Low along each long side of a laboratory conveyor, this part ties the tail leg to the head leg and carries a shelf. The legs are 40 x 40 mm with facing sides 1,340 mm apart; each facing side has an upright groove, 8.2 mm wide between 3 mm lips and 20 mm wide behind them, and a 7 mm hole runs through the leg on this part's centre line, 80 mm above the floor. The 3 mm shelf hangs against its underside, 60 mm above the floor, fixed at 210 and 630 mm either side of mid-length; with a full sample box close to one side it loads the part with up to 135 N, indoors and dry, and ten are needed a year.

The part has to span 1,340 mm, meet grooved legs and hold a shelf from below. A 40 x 40 mm slotted 6063-T6 profile does all three as bought, so it is only sawn to 1,340 mm and tapped.

Each end has an M8 thread 26 mm deep in the profile's 6.8 mm core. A button screw there puts its head behind the leg's lips, and a key through the 7 mm hole tightens it. The shelf's nuts sit in the lower slot, so the rail needs no cross holes.

Taken as a central load on simple supports, 135 N bends it by 135 x 1,340³ / (48 x 70,000 x 129,000) = 0.75 mm, which a shelf can bear.

The model, in CadQuery:

```python
"""Bottom rail, drawn standing on one end: its length runs up z from z = 0, and mid-length is at z = 670."""

import cadquery as cq

PROFILE, PROFILE_R, CORE_D = 40, 2, 6.8
HALF = PROFILE / 2
SLOT_W, SLOT_LIP, SLOT_INNER_W, SLOT_KNEE, SLOT_FLOOR_W, SLOT_DEPTH, SLOT_R = 8.2, 3, 20, 7.5, 9, 13, 0.5
CORE_TAP_DEPTH = 26
M8 = 8
END_X = 690
INNER_X = END_X - HALF
BOTTOM_RAIL = 2 * INNER_X


def mirrored(*points):
    """A polygon that is symmetric about the y axis, from its right half."""
    return cq.Workplane("XY").polyline([*points, *((-x, y) for x, y in points[::-1])]).close()


slot = (
    mirrored((SLOT_FLOOR_W / 2, HALF - SLOT_DEPTH), (SLOT_INNER_W / 2, HALF - SLOT_KNEE), (SLOT_INNER_W / 2, HALF - SLOT_LIP),
             (SLOT_W / 2, HALF - SLOT_LIP), (SLOT_W / 2, HALF + 1))
    .extrude(BOTTOM_RAIL)
    .edges("|Z and (not >Y)")
    .fillet(SLOT_R)
)

bar = cq.Workplane("XY").rect(PROFILE, PROFILE).extrude(BOTTOM_RAIL).edges("|Z").fillet(PROFILE_R)
for angle in (0, 90, 180, 270):
    bar = bar.cut(slot.rotate((0, 0, 0), (0, 0, 1), angle))

bar = bar.cut(cq.Workplane("XY").circle(CORE_D / 2).extrude(BOTTOM_RAIL))
for end in (0, BOTTOM_RAIL):
    bar = bar.cut(cq.Workplane("XY", origin=(0, 0, end)).circle(M8 / 2).extrude(CORE_TAP_DEPTH, both=True))

result = bar
```
